Two latch keys in a port door must turn together through 90°. Design the sliding link that drives both.

The key axes are 258 mm apart. Each key has a crank with a 5 mm pin at 20 mm radius, which swings from 45° on one side of upright to 45° on the other. The pins end 14.5 mm above the door's back, and the cranks 9 mm above it.

The link rides on a guide block whose top is 10 mm above the door, on a line 17 mm above the key axes. The block has four M3 threads, 16 mm along by 15 mm across, centred on the link. A drive nut is screwed on top with two M3 screws, 75 mm from the middle and 12 mm apart across.

Each latch takes 0.5 N m. Keys must stop within 1°. Needed: 120 a year.

The pins move in arcs while the link moves straight, so each pin needs a cross slot. A pin's height over the key axis varies from 14.1 to 20 mm, about 3 mm either side of the link's centreline. A slot 14 mm long allows 4.4 mm.

The slots are 5.1 mm wide. That 0.1 mm of play at a lever of 14.1 mm lets a key turn 0.4°, inside the 1° allowed.

The worst force is 1000 / 14.1 = 71 N for both keys, which hardly loads a bar 24 x 4 mm. The 4 mm thickness gives the nut's M3 screws eight turns of thread. It also keeps the link between the cranks and the pins' ends, from 10 to 14 mm above the door.

The 276 mm blank is laser cut from stainless 304. Slots and holes are milled in one set-up to hold their spacing. The link is then tumbled and passivated.

The model, in OpenSCAD:

```openscad
// Key rod. Its slots take the two crank pins.
// The origin is the middle of its underside, 10 mm off the door's back and 17 mm above the key axes.

$fn = 96;

KEY_X = 129;
KEY_ROD_T = 4;
KEY_NUT_X = 75;
KEY_NUT_SCREWS = [[0, -6], [0, 6]];
CLEARANCE_3 = 3.4;
GUIDE_9_ACROSS = 15;
GUIDE_9_ALONG = 16;

function about(width) = [-width / 2, width / 2];

function corners(along, across) =
    [for (u = about(along), v = about(across)) [u, v]];

module pad(x, y, r) {
    offset(r = r)
        square([x - 2 * r, y - 2 * r], center = true);
}

module slot(length, width) {
    hull()
        for (y = about(length - width))
            translate([0, y])
                circle(d = width);
}

module drill(points, d) {
    for (p = points)
        translate(p)
            circle(d = d);
}

linear_extrude(KEY_ROD_T)
    difference() {
        pad(2 * KEY_X + 18, 24, 3);
        for (x = [-KEY_X, KEY_X])
            translate([x, 0])
                slot(14, 5.1);
        drill(corners(GUIDE_9_ALONG, GUIDE_9_ACROSS), CLEARANCE_3);
        translate([KEY_NUT_X, 0])
            drill(KEY_NUT_SCREWS, 3);
    }
```
